Water gathered by a squeegee leaves through a slot in the top of its beam, and we need the piece that leads it into the hose. The slot is 110 × 16 mm with round ends, in a 4 mm stainless plate that can be tapped. Take its centre as datum. Near the piece's likely ends, 80 mm out, the curved plate runs from 25 mm ahead of the datum to 19 behind. The hose starts with a PVC elbow, 32 mm outside and 26 inside, that must stand upright on the centre and be turned to any angle before it is fixed. Suction is up to 13 kPa, and grit, hair and detergent come through. The hose tugs at the elbow whenever the squeegee swings. Keep it low, for the squeegee lifts under the robot. 200 a year, one each.

A long slot has to become a round pipe within a small height, and that shape suits laser sintering. At 200 a year an injection mould would not pay. PA12 stands water and detergent.

The shoe is 38 mm high. Inside, the passage begins at the slot's full 110 × 16 and narrows to about 27 × 26 over 16 mm, so it meets the elbow's 26 mm bore with hardly a ledge to catch hair. The walls of this funnel are about 3 mm thick along the slot's sides, but only 1.4 mm at its ends, where they slope most. That bears the suction: 13 kPa across a 16 mm span bends them with about 1.4 MPa, and sintered PA12 stands over 40.

Above it is a round socket, 32.3 mm in bore and 18 deep, with walls of nearly 5 mm. The elbow is turned to its angle there and glued, and the depth lets the socket take the hose's tug.

The foot is 166 × 36 × 4 mm and stays within the curved plate. Two M4 screws, 144 mm apart and 2 mm ahead of the datum, hold it down beyond the ends of the slot. The foot is bedded in neutral silicone sealant: screwed down dry, a gap of 0.2 mm round the slot would let in air through 48 mm², about a tenth of the elbow's bore. A 2 mm bead is laid round the slot, 5 mm from its edge, before the foot is screwed down. Its section of 3.1 mm² fills a gap of up to 0.3 mm across the 10 mm of foot on each side of the slot. Wipe off from below what is pressed out into the slot, where it would catch hair, and let the sealant cure before the suction is run.

The part in FreeCAD (millimetres):

```python
"""Suction shoe. Stands on the beam, and gathers its slot into the elbow's socket."""

import FreeCAD as App
import Part
from FreeCAD import Vector

PLATE = 4
BLADE_H = 58
BEAM_TOP = BLADE_H + PLATE
SHOE_Y = 187
SHOE_SLOT = (110, 16)
SHOE_SCREW_X = 72
SHOE_H = 38
HOSE_BORE = 32
CLEAR = {3: 3.4, 4: 4.5, 5: 5.5, 6: 6.6, 8: 9}  # clearance holes


def slot(width, height, z):
    """The outline of a slot along x, centred on the z axis."""
    x, r = (width - height) / 2, height / 2
    return Part.Wire([
        Part.LineSegment(Vector(-x, -r, z), Vector(x, -r, z)).toShape(),
        Part.Arc(Vector(x, -r, z), Vector(x + r, 0, z), Vector(x, r, z)).toShape(),
        Part.LineSegment(Vector(x, r, z), Vector(-x, r, z)).toShape(),
        Part.Arc(Vector(-x, r, z), Vector(-x - r, 0, z), Vector(-x, -r, z)).toShape(),
    ])


def funnel(inset):
    """The loft from the slot up to the neck."""
    return Part.makeLoft([
        slot(SHOE_SLOT[0] + 7 - 2 * inset, SHOE_SLOT[1] + 7 - 2 * inset, 4),
        slot(HOSE_BORE + 9 - 4 * inset, HOSE_BORE + 8 - 4 * inset, neck),
    ], True, False)


def drill(shape, places, d, depth, start=-1):
    """Holes down the z of each place."""
    for place in places:
        shape = shape.cut(Part.makeCylinder(d / 2, depth - start, place - Vector(0, 0, depth)))
    return shape


SHOE_SCREWS = [Vector(x, SHOE_Y - 2, BEAM_TOP + 4) for x in (-SHOE_SCREW_X, SHOE_SCREW_X)]

neck = SHOE_H - 18

# foot, bedded in silicone sealant round the slot
length, width = 2 * SHOE_SCREW_X + 22, 36
foot = Part.makeBox(length, width, 4, Vector(-length / 2, -width / 2, 0))
foot = foot.makeFillet(8, [e for e in foot.Edges if e.BoundBox.ZLength > 3])

boss = Part.makeCylinder((HOSE_BORE + 10) / 2, SHOE_H - neck + 3, Vector(0, 0, neck - 3))
part = foot.fuse(funnel(0)).fuse(boss).removeSplitter()

part = part.cut(funnel(3.5))
part = part.cut(Part.Face(slot(*SHOE_SLOT, 0)).extrude(Vector(0, 0, 4)))
part = drill(part, [Vector(0, 0, SHOE_H)], HOSE_BORE + 0.3, SHOE_H - neck)
part = drill(part, [screw - Vector(0, SHOE_Y, BEAM_TOP) for screw in SHOE_SCREWS], CLEAR[4], 4)

result = part
Part.show(result)
```
